Each road wheel of a small tracked vehicle hangs on a trailing arm. This bearing lets the arm swing on a fixed steel pin.

Distances run outward from the hull's side:
- The pin is 24.95 mm across. Its head closes the space at 37 mm.
- The arm is 20 mm thick, from 15 to 35 mm, with a 30 mm bore. The bearing must also hold it at that distance.
- Grease comes out of the pin at 18.5 mm.
- The arm swings 22 degrees at most, slowly and often.
- At worst the pivot carries 3.0 kN, while the wheel pushes up with 2.2 kN in a plane 75 mm outboard of the arm's middle.
- Mud and water; greased at service.

Needed: 1,200 a year.

Slow swinging under load, with grease and dirt, suits a plain bearing better than balls. I turn it from phosphor bronze, with bore and seat in one chucking so that they run true.

The wheel's offset matters more than the direct load: 2.2 kN × 75 mm = 165 N m tries to tip the arm on its pin. The bush therefore fills almost the whole space, 36.6 mm long with 0.4 mm of end play. The pressure at its ends is then about 34 MPa, most of it from tipping. Wear there is to be tested.

A 36 mm collar, 14.8 mm long, sets the arm's distance from the hull and saves a separate spacer. The body is 30.04 mm for a press fit in the arm. Pressing closes the bore, so it is turned to 25.05 mm; about 25.02 remains, with 0.07 mm of play for grease.

CAD program (build123d, mm):

```python
"""Arm bush."""

from build123d import *

ARM_T = 20
ARM_W = 15
PIVOT_D = 25
BUSH_D = 30
BUSH_BORE, BUSH_OUTSIDE = PIVOT_D + 0.05, BUSH_D + 0.04  # ISO 4379, E6 and s6: pressed in, the bore closes to 25.02 and leaves the pin 0.07 of play


def stepped(start, *steps, bore=False, edge=0.5):
    """The (r, z) line of a turned outside or bore from steps (diameter, end[, chamfer]); every proud corner is chamfered."""
    line, way = [], 1 if bore else -1
    for k, (d, end, *own) in enumerate(steps):
        c, r = own[0] if own else edge, d / 2
        proud = [not 0 <= j < len(steps) or (steps[j][0] - d) * way > 0 for j in (k - 1, k + 1)]
        cut = [min(c, abs(steps[j][0] - d) / 2) if 0 <= j < len(steps) else c for j in (k - 1, k + 1)]
        line += [(r + way * cut[0], start), (r, start + cut[0])] if proud[0] and c else [(r, start)]
        line += [(r, end - cut[1]), (r + way * cut[1], end)] if proud[1] and c else [(r, end)]
        start = end
    return [p for k, p in enumerate(line) if k == 0 or p != line[k - 1]]


def section(outside, inside=None, plane=Plane.XZ):
    """Half the section of a turned piece."""
    inside = inside or [(0, outside[0][1]), (0, outside[-1][1])]
    with BuildSketch(plane) as half:
        Polygon(*dict.fromkeys(outside + inside[::-1]), align=None)
    return half.sketch


def turned(outside, inside=None):
    with BuildPart() as piece:
        revolve(section(outside, inside), Axis.Z)
    return piece.part


PIVOT_HEAD = ARM_W + ARM_T + 2
BUSH = stepped(0.2, (36, ARM_W), (BUSH_OUTSIDE, PIVOT_HEAD - 0.2)), stepped(0.2, (BUSH_BORE, PIVOT_HEAD - 0.2), bore=True)

result = turned(*BUSH)
```
